Job: hold one upright, fan-cooled motor on top of a spindle block. Four stand in a row along y, 62 mm apart; 160 a year. Origin: the block's top, on the spindle axis.

- Block: 56 mm square, M4 threads at x and y = ±24, and a 24 mm bore that centres the motor's nose.
- Motor: 0.46 kg, 125 W. Its nose is 23.9 mm across and 20 long. The shoulder above it must sit at z = 12, which sets the drive's engagement.
- Above the shoulder: a 50 mm barrel up to z = 65.5, then a 54 mm cap.
- Cooling air leaves through slots in the barrel, 16 mm wide, from z = 17 to 27; they must face -x.
- The nose has a flat 11.2 mm from the axis, at z = 6, for setting that direction; it faces +y.

Splashes of water and sample occur.

The motor has to stand straight, face the right way and breathe. I turn the collar from natural acetal, which shrugs off the splashes and insulates, and bore it in one chucking so that nose and barrel share an axis.

The 12 mm flange sets the shoulder's height and leaves 8 mm of nose in the block's bore. It is 60 mm square, which leaves 2 mm to the next one. Its corners are needed: the M4 screws sit 34 mm from the axis, outside the 58 mm round body.

The body is 65 mm high, just short of the motor's cap, and its 50.4 mm bore leaves a 3.8 mm wall. A 19 mm hole on the left, centred at z = 22, uncovers the air slots. An M5 set screw from the rear bears on the nose's flat, and so keeps slots and hole in line.

The part in CadQuery (millimetres):

```python
"""Motor collar."""

import cadquery as cq

CLEAR = {2.5: 2.9, 3: 3.4, 4: 4.5, 5: 5.5}
COLLAR_FLANGE, COLLAR_FLANGE_T, COLLAR_D, COLLAR_H = 60, 12, 58, 65
COLLAR_HOLES = [(x, y) for x in (-24, 24) for y in (-24, 24)]
BARREL_D = 50
NOSE_D = 24
COLLAR_BORE = BARREL_D + 0.4
VENT_D, VENT_Z = 19, 10  # uncovers the motor's outlet slots, on the left, so far above its shoulder

flange = (
    cq.Workplane("XY")
    .box(COLLAR_FLANGE, COLLAR_FLANGE, COLLAR_FLANGE_T, centered=(True, True, False))
    .edges("|Z")
    .fillet(6)
)
barrel = cq.Workplane("XY").circle(COLLAR_D / 2).extrude(COLLAR_H)
bore = cq.Workplane("XY", origin=(0, 0, COLLAR_FLANGE_T)).circle(COLLAR_BORE / 2).extrude(COLLAR_H)
nose = cq.Workplane("XY").circle(NOSE_D / 2).extrude(COLLAR_FLANGE_T)
screws = cq.Workplane("XY").pushPoints(COLLAR_HOLES).circle(CLEAR[4] / 2).extrude(COLLAR_FLANGE_T)
# set screw on the motor's nose
set_screw = (
    cq.Workplane("XZ", origin=(0, COLLAR_FLANGE / 2, COLLAR_FLANGE_T / 2))
    .circle(5 / 2)
    .extrude(COLLAR_FLANGE / 2)
)
vent = (
    cq.Workplane("YZ", origin=(0, 0, COLLAR_FLANGE_T + VENT_Z))
    .circle(VENT_D / 2)
    .extrude(-COLLAR_D)
)

result = flange.union(barrel).cut(bore).cut(nose).cut(screws).cut(set_screw).cut(vent)
```
